This pinion drives the output wheel of a steering servo and takes the highest tooth load in its train. It turns on a fixed pin together with a wheel that is fitted to its upper end.

Datum: the pin's axis, z 0 at the pinion's upper end, z measured downward.

- Pin: 2.01 diameter, ground and hardened, greased.
- Output wheel: 33 teeth, module 0.5, shift -0.4, axis 10.75 away, face from z 2.6 to 6.6. Ratio 3.3 to 1.
- Its own wheel: 2.2 wide, from z 0; it passes 0.56 N m to the pinion and must not slip.
- A bush face lies at z -0.1 and the end of another gear at z 6.3; the pinion needs a little float between them.
- Tooth force 225 N at stall, in both directions; 226 rpm at full speed.
- The shop can't grind a bore under 3 mm.
- 20,000 a year.

At 225 N on module 0.5 teeth the pinion has to be hard, so it is 16MnCr5, turned, hobbed and carburised. The bore can't be ground, so it is reamed to 2.03 before hardening, which leaves 0.02 of play on the pin.

The ratio gives ten teeth, which would be undercut if cut plain. A shift of +0.4 thickens their roots and matches the wheel's -0.4, so the 10.75 distance holds. Under the roots 1.06 of wall remains round the bore.

The same teeth run the full 6.25 length. Over the upper 2.2 their tips are turned down from 6.4 to 5.4, with a 0.3 lead-in. This end goes into a toothed hole in the wheel: the teeth carry the torque, and the shoulder where the full tips begin sets the wheel's place. The 4.05 left below overlaps the output wheel by 3.65.

The model, in CadQuery:

```python
"""Third pinion."""

from math import acos, cos, pi, radians, sin, tan
import cadquery as cq

LEAD_IN = 0.3


class Gear:
    def __init__(self, module, teeth, shift, width, thin):
        self.module = module
        self.teeth = teeth
        self.shift = shift
        self.width = width
        self.thin = thin


WHEEL_3 = Gear(0.4, 35, -0.4, 2.2, 0.01)
PINION_3 = Gear(0.5, 10, 0.4, 6.25, 0.01)
PRESSURE_ANGLE, EDGE = 20, 0.1
LIGHT_PRESS = 0.01
DECK_BUSH_BORE = 2
PIN_PLAY = 0.02
PIN_D = DECK_BUSH_BORE + LIGHT_PRESS
PIN_BORE = PIN_D + PIN_PLAY


def polar(r, angle):
    return r * cos(angle), r * sin(angle)


def tip_d(gear):
    return gear.module * (gear.teeth + 2 + 2 * gear.shift)


def root_d(gear):
    return gear.module * (gear.teeth - 2.5 + 2 * gear.shift)


def spigot_d(pinion):
    """A pinion's tips are turned down to this where it enters its wheel."""
    return tip_d(pinion) - 2 * pinion.module


def tooth_gaps(gear):
    """The involute gaps of a gear that has a tooth on +X."""
    alpha = radians(PRESSURE_ANGLE)
    base, root, tip = gear.module * gear.teeth / 2 * cos(alpha), root_d(gear) / 2, tip_d(gear) / 2 + 0.05 * gear.module
    half = (pi / 2 + 2 * gear.shift * tan(alpha) - gear.thin / gear.module) / gear.teeth + tan(alpha) - alpha
    start, pitch = max(base, root), 2 * pi / gear.teeth
    flank = [(r, half - tan(acos(base / r)) + acos(base / r)) for r in (start + (tip - start) * k for k in (0, 0.4, 1))]
    near, far = [polar(r, a) for r, a in flank], [polar(r, pitch - a) for r, a in flank]
    foot = polar(root, flank[0][1]), polar(root, pitch - flank[0][1])
    gap = (
        cq.Workplane("XY")
        .moveTo(*foot[0])
        .lineTo(*near[0])
        .threePointArc(near[1], near[2])
        .lineTo(*polar(tip + gear.module, pitch / 2))
        .lineTo(*far[2])
        .threePointArc(far[1], far[0])
        .lineTo(*foot[1])
        .threePointArc(polar(root, pitch / 2), foot[0])
        .close()
        .extrude(gear.width)
        .val()
    )
    return cq.Workplane("XY").polarArray(0, 0, 360, gear.teeth).eachpoint(lambda loc: gap.moved(loc))


def turned(*points):
    """A turned outline of (diameter, z) points, revolved about Z."""
    outline = cq.Workplane("XZ").polyline([(d / 2, z) for d, z in points]).close()
    return outline.revolve(360, (0, 0, 0), (0, 1, 0))


gear = PINION_3
spigot = WHEEL_3.width

outer, small, length = tip_d(gear), spigot_d(gear), gear.width
blank = turned((PIN_BORE, 0), (small - 2 * LEAD_IN, 0), (small, LEAD_IN), (small, spigot), (outer, spigot), (outer, length - EDGE), (outer - 2 * EDGE, length), (PIN_BORE, length))

result = blank.cut(tooth_gaps(gear))
```
